- One sheet of the stator core in a ten-pole servo motor that turns at 2,500 rpm and has no fan.
- Outside: an aluminium housing bored to 224 mm, fitted hot. The stack must still grip at 100 °C.
- Inside: a rotor 138 mm across its band, with 1 mm of air all round. The magnets put about 0.9 T across the gap.
- Twelve coils, one round each tooth, are wound in place by a needle that enters through the slot mouths. They fill radius 75 to 97.5 mm.
- A wedge closes each slot behind the tooth tips.
- Sheets are bonded into a stack.
- About 102,900 a year.

Ten poles at 2,500 rpm reverse the flux at 208 Hz, and the loss can leave only through the housing. That calls for thin, low-loss sheet: 0.35 mm M270-35A. With over 100,000 sheets a year, a progressive die pays.

The bore is 140 mm. Each tooth gathers the flux of a 36.7 mm pitch into a 20 mm width, so it runs at about 0.9 × 36.7/20 = 1.65 T. The ring behind the slots carries half a tooth's flux and is 10.7 mm deep at its thinnest, so it is loaded about alike.

Slot mouths are 6 mm wide for the needle, and the tooth tips are 2.5 mm thick at the mouth to hold the wedge. Slot corners have 0.5 mm radii. The outside is 224.3 mm: of that 0.3 mm of interference, about 0.1 mm is left at 100 °C.

CAD program (build123d, mm):

```python
"""Lamination."""

import math
from build123d import *

STATOR_D, STATOR_BORE = 224, 140
SHRINK = 0.3  # the housing goes on at 150 C, and at 100 C it still grips by 0.1
STATOR_SHEET = 0.35
SLOTS, TOOTH_W, SLOT_MOUTH, SHOE_TIP, TOOTH_FOOT, TOOTH_ROOT, SLOT_R = 12, 20, 6, 72.5, 74, 98, 0.5


def broken(points):
    """The corners of a profile; (r, z, c) has its corner chamfered by c."""
    corners = []
    for before, point, after in zip([points[-1], *points], points, [*points[1:], points[0]]):
        for other in (before, after) if len(point) > 2 else ():
            share = point[2] / math.dist(point[:2], other[:2])
            corners.append(tuple(a + (b - a) * share for a, b in zip(point[:2], other)))
        corners += [point] * (len(point) == 2)
    return corners


def outline(points, radii=None, plane=Plane.XY):
    """A closed sketch through points; radii rounds corners, as {corner: radius}."""
    corners = broken(points)
    clockwise = sum((b[0] - a[0]) * (b[1] + a[1]) for a, b in zip(corners, [*corners[1:], corners[0]])) > 0
    with BuildSketch(plane) as sketch:
        Polygon(*corners[::-1 if clockwise else 1], align=None)
        for corner, radius in (radii or {}).items():
            fillet(sketch.vertices().sort_by_distance((*corner, 0))[0], radius)
    return sketch.sketch


def slot_corners():
    """One slot, on the x axis, from its mouth round to its mouth."""
    half = 180 / SLOTS
    on_tooth = lambda along: tuple(Vector(along, -TOOTH_W / 2).rotate(Axis.Z, half))[:2]
    side = [(STATOR_BORE / 2 - 2, SLOT_MOUTH / 2), (SHOE_TIP, SLOT_MOUTH / 2), on_tooth(TOOTH_FOOT), on_tooth(TOOTH_ROOT)]
    return [*[(x, -y) for x, y in side], (TOOTH_ROOT / math.cos(math.radians(half)), 0), *side[::-1]]


def slot_outline():
    return outline(slot_corners(), dict.fromkeys(slot_corners(), SLOT_R))


def stator_outline(d):
    with BuildSketch() as sketch:
        Circle(d / 2)
        Circle(STATOR_BORE / 2, mode=Mode.SUBTRACT)
        with PolarLocations(0, SLOTS, 180 / SLOTS):
            add(slot_outline(), mode=Mode.SUBTRACT)
    return sketch.sketch


with BuildPart() as part:
    extrude(stator_outline(STATOR_D + SHRINK), STATOR_SHEET)

result = part.part
```
